An air cylinder works a vacuum valve from above. The valve needs a cover that seals its body and carries the cylinder's gland.

Interfaces, from the valve's axis:
- Body flange below: 360 mm rim, 246 mm bore, eight M10 threads on 320 mm, the first at 22.5°. Its O-ring reaches out to 269 mm and needs a flat face.
- Gland above: 156 mm across, with a spigot of 49.9 mm, 15 mm long. Its own O-ring lies between 60 and 70.4 mm and needs a flat face. Four M8 screws on 132 mm, the first at 20°, reach 10 mm below it.

Loads: vacuum, or 1.2 bar of gas, inside; the cylinder pushes the cover up with 3.0 kN while it shuts the valve.

No screw hole may let air in. The cover comes off for service. Yearly need: 20.

Both neighbours bring their own O-rings, so the cover can be a plain disc with two flat faces. It is flame-cut from S235 and turned, 360 mm across and 22 mm thick, with a 50 mm bore that centres the gland.

The M8 holes lie outside the gland's seal but inside the body's. If they went through, they would leak. Each has 12 mm of thread and is drilled 15.75 mm deep, which leaves about 6 mm of solid metal below. This sets the thickness more than strength does.

Gas at 1.2 bar lifts with 0.12 × π/4 × 261² = 6.4 kN, and the cylinder adds 3.0 kN: about 1.2 kN on each of the eight bolts. The plate's bending stress stays under about 30 MPa, even when doubled for the bore.

The eight outer holes are 11 mm for M10. The bore's upper edge is chamfered by 1 mm to lead the spigot in.

The model, in CadQuery:

```python
"""Roughing lid."""

import cadquery as cq

CLEAR = {8: 9, 10: 11}
COARSE = {8: 1.25, 10: 1.5}

# lid
RIM = 360
COVER = 22
LID_CIRCLE, LID_COUNT, LID_BOLT = 320, 8, 10

# gland
SPIGOT = 50
GLAND_CIRCLE, GLAND_COUNT, GLAND_START, GLAND_BOLT = 132, 4, 20, 8


def tap_drill(d):
    return round(d - COARSE[d] + 0.01, 1)


def drill_depth(d, depth):
    return depth + 3 * COARSE[d]


thread_depth = 1.5 * GLAND_BOLT

lid = (
    cq.Workplane("XY")
    .circle(RIM / 2)
    .circle(SPIGOT / 2)
    .extrude(COVER)
    .faces(">Z")
    .edges(cq.selectors.RadiusNthSelector(0))
    .chamfer(1)
)

# The lid bolts straddle the centre lines
lid = (
    lid.faces(">Z")
    .workplane(origin=(0, 0, 0))
    .polarArray(LID_CIRCLE / 2, 180 / LID_COUNT, 360, LID_COUNT)
    .hole(CLEAR[LID_BOLT])
)

# Tapped holes for the gland
lid = (
    lid.faces(">Z")
    .workplane(origin=(0, 0, 0))
    .polarArray(GLAND_CIRCLE / 2, GLAND_START, 360, GLAND_COUNT)
    .cboreHole(
        tap_drill(GLAND_BOLT),
        GLAND_BOLT,
        thread_depth,
        drill_depth(GLAND_BOLT, thread_depth),
    )
)

result = lid
```
